The shaft of a 1,100 W magnet motor, which also carries a pump shaft in its front end. Positions count from the front end face.
- Pump shaft: a 12.035 mm stub, 40 mm long, pressed in. From 9.5 to 26.5 mm it is relieved to 11.7 mm, so that it doesn't swell the front bearing's seat.
- Lip seal: runs on 20 mm, from 2.5 to 7.5 mm.
- Front bearing: 20 mm bore, 14 mm wide, from 11.5 mm, locked both ways.
- Rotor core: 22 mm bore, 70 mm long, from 63.5 mm, pressed on from the fan end.
- Rear bearing: 15 mm bore, 11 mm wide, from 174.5 mm, pushed forward with 100 N.
- Shield: 14.5 mm hole from 187.5 to 190.5 mm, then a V-ring for a 14 mm shaft.
- Fan: 14 mm bore with a flat 5.5 mm from the axis, 13 mm long, from 203.5 mm, kept on by a 14 mm circlip.
- 3 N m, up to 4,000 rpm, 300 N thrust toward the pump (estimate). The fan's flat also holds the shaft against 8 N m at service.
- 20,000 a year. Dry between the two seals; the ends outside them meet drips at most.

C45 bar is turned and the seats are ground in line. This shaft meets drips at most, so it needs no stainless steel.

A 25 mm collar between front bearing and rotor core stops both. Thrust toward the pump goes through it into the bearing's inner ring; a circlip in a 19 mm groove locks the other side.

From the collar the steps only get smaller toward the fan: 22.04, 21.9, 20, 15.01 and 14 mm. The core therefore slides freely until its seat, where it is 0.04 mm tight and a raised knurl, not drawn, grips it. The 8 mm long step of 21.9 mm lines it up first, and short cones lead in the core and the rear bearing.

The front bore is 12 mm, 0.035 mm tight on the stub, and 41 mm deep so that the stub never bottoms. Under the circlip groove 3.5 mm of wall remains.

The end of the fan's flat forms a stop for the fan. If the shaft is held at its very end, 8 N m passes the clip groove, the weakest place, and gives about 16 x 8,000/(π x 12.2³) = 22 MPa.

The part in CadQuery (millimetres):

```python
"""Motor shaft, with its front end face at z = 0. Positions in x count from the pump's inlet face, 131.5 mm ahead of that end."""

import cadquery as cq

JOINT_X = 131.5
STUB_D = 12
STUB_L = 40
SHAFT_END_X = 352
TIGHT = 0.04
FRONT_BEARING, FRONT_BEARING_X = (20, 28.6, 47, 14), 143  # ISO 15 6204: bore, inner ring, outside, width
REAR_BEARING, REAR_BEARING_X = (15, 21.4, 35, 11), 306  # ISO 15 6202
CLIP_GROOVE, CLIP_W, FAN_GROOVE, FAN_CLIP_W = 19, 1.3, 13.4, 1.1  # DIN 471
COLLAR_D = 25
ROTOR_BORE = 22
FAN_X = 335
FAN_BORE = 14
FAN_FLAT = 5.5
FAN_HUB = 13
RETAINER_X, FAN_CLIP_X = FRONT_BEARING_X + FRONT_BEARING[3], FAN_X + FAN_HUB + 0.2
CORE_X = 195
CORE_L = 70


def make_ring(d, hole, length, z):
    return cq.Workplane("XY", origin=(0, 0, z)).circle(d / 2).circle(hole / 2).extrude(length)


MOTOR_STEPS = [(FRONT_BEARING[0] + 0.01, RETAINER_X), (COLLAR_D, CORE_X), (ROTOR_BORE + TIGHT, CORE_X + CORE_L + 1), (ROTOR_BORE - 0.1, CORE_X + CORE_L + 9),
               (20, REAR_BEARING_X), (REAR_BEARING[0] + 0.01, REAR_BEARING_X + REAR_BEARING[3] + 1), (FAN_BORE, SHAFT_END_X)]
FIT_LEAD = ((MOTOR_STEPS[-2][0] - FAN_BORE) / 2, 1)
PRESS_LEAD = ((TIGHT + 0.1) / 2, 1)


def stepped(start, steps):
    part = cq.Workplane("XY")
    for d, end in steps:
        part = part.union(cq.Workplane("XY", origin=(0, 0, start - JOINT_X)).circle(d / 2).extrude(end - start))
        start = end
    return part.faces("<Z or >Z").edges().chamfer(0.8)


def lead_in(d, x, cone, way):
    """The bevel of the shoulder at x, over which the rotor core or the rear bearing is pushed along way."""
    (rise, length), z = cone, x - JOINT_X
    return (
        cq.Workplane("XZ")
        .polyline([(d / 2 - rise, z), (d / 2 + 1, z), (d / 2, z + way * length)])
        .close()
        .revolve(360, (0, 0, 0), (0, 1, 0))
    )


part = stepped(JOINT_X, MOTOR_STEPS)
for step, cone in ((2, PRESS_LEAD), (3, FIT_LEAD), (5, FIT_LEAD)):  # rotor seat, its pilot, bearing seat
    part = part.cut(lead_in(*MOTOR_STEPS[step], cone, -1))

part = part.cut(cq.Workplane("XY").circle(STUB_D / 2).extrude(STUB_L + 1))
part = part.cut(cq.Workplane("XY").circle((STUB_D - 0.3) / 2).extrude(STUB_L + 3))

part = part.cut(make_ring(COLLAR_D, CLIP_GROOVE, CLIP_W, FRONT_BEARING_X - CLIP_W - JOINT_X))
part = part.cut(make_ring(COLLAR_D, FAN_GROOVE, FAN_CLIP_W, FAN_CLIP_X - JOINT_X))

part = part.cut(
    cq.Workplane("XY", origin=(FAN_FLAT + 2, 0, FAN_X - JOINT_X))
    .rect(4, FAN_BORE)
    .extrude(SHAFT_END_X - FAN_X)
)

result = part
```
